- Carries the display and keys of a floor-standing chiller, at its top right front edge. Operators read it standing, with their eyes near 1.6 m.
- Datum: x rearward from the side covers' front edge, y leftward from the centre, z from the floor.
- Support: a rail with its top at z 959.5 and M4 threads at x 81, y −76 and −215. In front of it a panel slopes down at 45° to x −16, z 912, with a cable hole at y −154.
- The next moulding ends at y −62. The side cover's corner has radius 60 about x 60, z 905, and its outer face is at y −242. Its top sheet starts at x 62 and lies over the rail, from z 978.8 to 980.
- On the operating face, u runs right and v up from the middle of its lower edge. Circuit board: four 2.9 tapping screws at u ±60, v 14 and 66, front 11.2 behind the face.
- Display pane: 67 x 23 x 2, centred at (0, 55), flush with the face under a stuck-on film.
- Five silicone keys at (−75, 67), (27, 27), (0, −5), (0, 11) and (0, 27), with stems of 3 and barbs of 4.8, need 2.5 of wall and 1 of travel.
- A shelf hangs at z 1,100. Mains wiring lies in the cabinet.
- Yearly need: 1,500.

What matters here is a readable face with board, pane and keys held in line. One injection moulding in ABS V0 does that, and the flame-retardant grade suits a cabinet with mains inside.

The operating face is about 170 x 80, with a round lobe below for the lowest key, and lies 41° from level. From its middle, near z 965, a square line of sight reaches 1.6 m at 635 × tan 41° = 550 in front of it, where a standing operator's head is. Its top edge is at z 991, well under the shelf.

Draft follows the normal of that face, so bosses, key holes and window all draw straight. Four bosses, 8.7 long under the 2.5 wall, set the board 11.2 back. Each key hole is 3.6, which a soft barb of 4.8 can be pulled through. Around it a recess 9 wide and 1.1 deep gives the key room to sink. The window is 67.4 x 23.4, which leaves the pane 0.2 a side.

The lowest key is pressed about 110 ahead of the screws, so four ribs brace the foot against the shell.

The model, in build123d:

```python
"""Control bezel."""

import math
from build123d import *

AFT = (1, 0, 0)
RIGHT = (0, -1, 0)
CUT, KEEP = Mode.SUBTRACT, Mode.INTERSECT
HALF = 242
TOP = 980
COVER_T = 1.2
FRONT_X = -16
BROW = 907
CORNER_R = 60
TOP_X = 62
TOP_RAIL = 959.5
RAIL_END = 88
WALL, BEZEL_TOP, BEZEL_NOSE, CHEEK = 2.5, 983, -20, 240.5
BEZEL_SPLIT = -62
POD_SPAN = (-237, BEZEL_SPLIT - 0.5)
POD_WEB = (76, 76.5, 56)
DRAFT = 0.75
LEAN = math.tan(math.radians(DRAFT))
FILL_X = 57
POD_RIBS = (-95, -135, -175, -228)
POD_SCREWS = (-76, -215)
BEZEL_SCREW_X = 81
POD_SLOPE, POD_W, POD_H, DIAL_V = 41, 170, 80, 11
POD = Plane((-28, -154, 938.5), (0, -1, 0), (-math.sin(math.radians(POD_SLOPE)), 0, math.cos(math.radians(POD_SLOPE))))
WINDOW_AT = (0, 55)
WINDOW = (63, 19)
POWER_KEY, MODE_KEY, ARROW_R = (-75, 67), (27, 27), 16
KEYS = [POWER_KEY, MODE_KEY, *[(0, DIAL_V + k * ARROW_R) for k in (-1, 0, 1)]]
POD_BOSSES = [(u, v) for u in (-60, 60) for v in (14, 66)]
POD_BOARD = 11.2


def side(y):
    """Sketches in (x, z); extrudes toward -y."""
    return Plane((0, y, 0), AFT, RIGHT)


def level(z):
    return Plane.XY.offset(z)


def block(xs, ys, zs, mode=Mode.ADD):
    with Locations((min(xs), min(ys), min(zs))):
        Box(*(abs(b - a) for a, b in (xs, ys, zs)), align=Align.MIN, mode=mode)


def rounds(plane, spots, d, depth, mode=Mode.ADD, taper=0):
    """Bosses, or with CUT holes, at the spots of a plane."""
    with BuildSketch(plane) as circles:
        with Locations(*spots):
            Circle(d / 2)
    extrude(circles.sketch, abs(depth), dir=plane.z_dir * math.copysign(1, depth), taper=taper, mode=mode)


def pad(plane, at, size, r, depth, mode=Mode.ADD):
    """A pad, or with CUT a window, with round corners."""
    with BuildSketch(plane) as shape:
        with Locations(at):
            RectangleRounded(*size, r)
    extrude(shape.sketch, depth, mode=mode)


def prism(plane, points, depth, mode=Mode.ADD):
    with BuildSketch(plane) as shape:
        Polygon(*points, align=None)
    extrude(shape.sketch, depth, dir=plane.z_dir, mode=mode)


def bezel_section(y, nose, top, inset=0):
    foot = 875 - inset
    with BuildSketch(side(y)) as section:
        with BuildLine():
            arc = EllipticalCenterArc((FILL_X, BROW), FILL_X - nose - inset, top - BROW - inset, start_angle=90, arc_size=90)
            Polyline(arc @ 1, (nose + inset - (BROW - foot) * LEAN, foot), (TOP_X, foot), (TOP_X, top - inset), arc @ 0)
        make_face()
    return section.sketch


def drafted_end(y, s, pull):
    """Cuts away what lies beyond y on side s, with draft along the pull."""
    split(bisect_by=Plane((FRONT_X, y, BROW), z_dir=Vector(0, -s, 0) - Vector(pull) * LEAN))


def bezel_rim(s):
    """Adds the rim over the cover's corner, and trims the bezel to that corner and to the panel."""
    gap, centre = 0.3, (CORNER_R, BROW - 2)
    with BuildSketch(side(s * HALF)) as rim:
        with Locations(centre):
            Circle(CORNER_R + 3)
        with Locations((TOP_X - 3, BROW)):
            Rectangle(3, BEZEL_TOP - BROW, align=Align.MIN)
        with Locations((TOP_X, BROW)):
            Rectangle(100, 100, align=(Align.MAX, Align.MIN), mode=KEEP)
    extrude(rim.sketch, s * 3.5)
    block((FRONT_X - gap, 150), (-HALF, HALF), (860, BROW + gap), CUT)
    rounds(side(HALF), [centre], 2 * (CORNER_R + gap), 2 * HALF, CUT)


def bezel_flange(span, web, screws, ribs, rib_root):
    """The ribbed flange that lies on the top rail; web is the x of its wall: front and rear of the foot, and front of the head."""
    (toe, heel, head), sole, under = web, TOP_RAIL + WALL, BEZEL_TOP - WALL / 2
    prism(side(span[1]), [(toe, TOP_RAIL), (RAIL_END, TOP_RAIL), (RAIL_END, sole), (heel, sole), (TOP_X, TOP - 1.5), (TOP_X, under), (head, under)], span[1] - span[0])
    for y in ribs:
        with BuildPart() as rib:
            prism(side(y + 0.9), [(heel - 1, sole), (RAIL_END, sole), (RAIL_END - 2, TOP - 5), (74, TOP - COVER_T), (TOP_X - 1, TOP - COVER_T)], 1.8)
            draft(rib.faces().filter_by(Axis.Y), rib_root, DRAFT)
        add(rib.part)
    with BuildSketch(level(TOP_RAIL)) as slots:
        with Locations(*[(BEZEL_SCREW_X + 10, y) for y in screws]):
            SlotCenterToCenter(20, 4.5)
    extrude(slots.sketch, WALL, mode=CUT)


def pod_face(inset, past=0):
    with BuildSketch() as face:
        with Locations((past / 2, POD_H / 2)):
            RectangleRounded(POD_W + past - 2 * inset, POD_H - 2 * inset, max(3 - inset, 1))
        with Locations((0, DIAL_V)):
            Circle(24.5 - inset)
    return face.sketch


def control_body(inset):
    """The control bezel's outside, or with inset its hollow; pod and bezel share one cheek."""
    with BuildPart() as body:
        extrude(bezel_section(POD_SPAN[1], BEZEL_NOSE, BEZEL_TOP, inset), HALF + POD_SPAN[1], dir=RIGHT)
        extrude(POD.offset(-inset) * pod_face(inset, 10), 33, dir=-POD.z_dir, taper=-1)
        drafted_end(inset - CHEEK, -1, POD.z_dir)
    return body.part


with BuildPart() as bezel:
    add(control_body(0))
    add(control_body(WALL), mode=CUT)
    block((-50, 0), (-HALF, 0), (860, BROW), CUT)
    bezel_rim(-1)
    bezel_flange(POD_SPAN, POD_WEB, POD_SCREWS, POD_RIBS, Plane((POD_WEB[0], 0, TOP_RAIL), z_dir=POD.y_dir))
    rounds(POD.offset(-POD_BOARD), POD_BOSSES, 6, POD_BOARD - WALL, taper=-1)
    rounds(POD.offset(-POD_BOARD), POD_BOSSES, 2.3, POD_BOARD - WALL, CUT)
    pad(POD, WINDOW_AT, (WINDOW[0] + 4.4, WINDOW[1] + 4.4), 1.5, -WALL, CUT)
    rounds(POD, KEYS, 9, -1.1, CUT)
    rounds(POD, KEYS, 3.6, -WALL, CUT)

result = bezel.part
```
